A 105 kg animated figure stands on two parallel floor rails. This member ties the rails together under one foot and holds the figure to the floor.

- The rails are steel tube, 80 mm high, 40 mm wide and 3 mm thick. Their inner faces are 360 mm apart.
- Datum: midway between the rails, at floor level. Two M12 floor anchors stand 90 mm to each side of it, on the member's centre line.
- The anchors are tightened from above, after the figure is in place.
- A side push on the figure pulls one anchor with up to 0.4 kN.
- At the member's ends nothing may stand above the rails, because a foot plate overlaps one of these joints.
- It stands outdoors, on wet floors.
- 30 a year.

The rails' own tube, 80 x 40 x 3 in S235, is the simplest choice. It bears on the floor, ends flush with their tops and adds no new stock. It is sawn square to 360 mm, the full space between the rails, so the second rail is set against it before it is welded round its ends. The welds on top and underneath are ground flush, for the foot plate and the floor.

The pull doesn't decide the section. With 0.4 kN at an anchor, 90 mm from one end, the bending moment is 400 × 90 × 270 / 360 = 27 N m. Across the drilled section that is about 2.5 MPa.

Tightening loads the tube far more. An M12 expansion anchor is usually set with about 50 N m, which clamps with 50 / (0.2 × 0.012) = 21 kN. Under an ordinary 24 mm washer the 3 mm top wall yields at roughly 20 kN, so it can dent and let the nut go slack. Each nut therefore needs a steel plate washer, 40 x 40 x 10 mm, that carries the load out to the side walls.

Each anchor gets a 13.5 mm hole through the top and bottom walls, 90 mm from the tube's end. That leaves 1.5 mm of play for a hole drilled slightly off in concrete. The nut sits on top, where a spanner reaches it. The same holes vent the tube while its ends are welded shut, so it needs no other opening. Paint after welding protects the outside.

CAD program (build123d, mm):

```python
"""Base cross member. It runs along x from one end; the origin is 180 mm to one side of the brief's datum and 40 mm above the floor."""

import math
from collections import namedtuple
from build123d import *

LEFT, RIGHT = -1, 1  # toward either end of the tube
SIDES = (LEFT, RIGHT)
Tube = namedtuple("Tube", "wide high wall")
BASE_TUBE = Tube(40, 80, 3)
TUBE_CORNER = 1.5  # walls
BASE_WIDTH = 440
LEG_Y = (BASE_WIDTH - BASE_TUBE.wide) / 2
ANCHOR_HOLE, ANCHOR_Y = 13.5, 90  # through the cross member, for two M12 floor anchors
Cut = namedtuple("Cut", "tube length mitres holes", defaults=((0, 0), ()))
Bore = namedtuple("Bore", "x facing d both y", defaults=(True, 0))
UP = (0, 0, 1)
BASE_CROSS = Cut(BASE_TUBE, 2 * LEG_Y - BASE_TUBE.wide, holes=[Bore(LEG_Y - BASE_TUBE.wide / 2 + side * ANCHOR_Y, UP, ANCHOR_HOLE) for side in SIDES])
cut = BASE_CROSS

wide, high, wall = cut.tube
with BuildPart() as part:
    with BuildSketch(Plane.YZ.offset(-wide)):
        RectangleRounded(wide, high, TUBE_CORNER * wall)
        RectangleRounded(wide - 2 * wall, high - 2 * wall, (TUBE_CORNER - 1) * wall, mode=Mode.SUBTRACT)
    extrude(amount=cut.length + 2 * wide)
    for x, mitre, keep in zip((0, cut.length), cut.mitres, (Keep.TOP, Keep.BOTTOM)):
        split(bisect_by=Plane((x, 0, 0), z_dir=(1, -math.tan(math.radians(mitre)), 0)), keep=keep)
    for x, facing, d, both, y in cut.holes:
        with BuildSketch(Plane((x, y, 0), z_dir=facing)):
            Circle(d / 2)
        extrude(amount=high, both=both, mode=Mode.SUBTRACT)

result = part.part
```
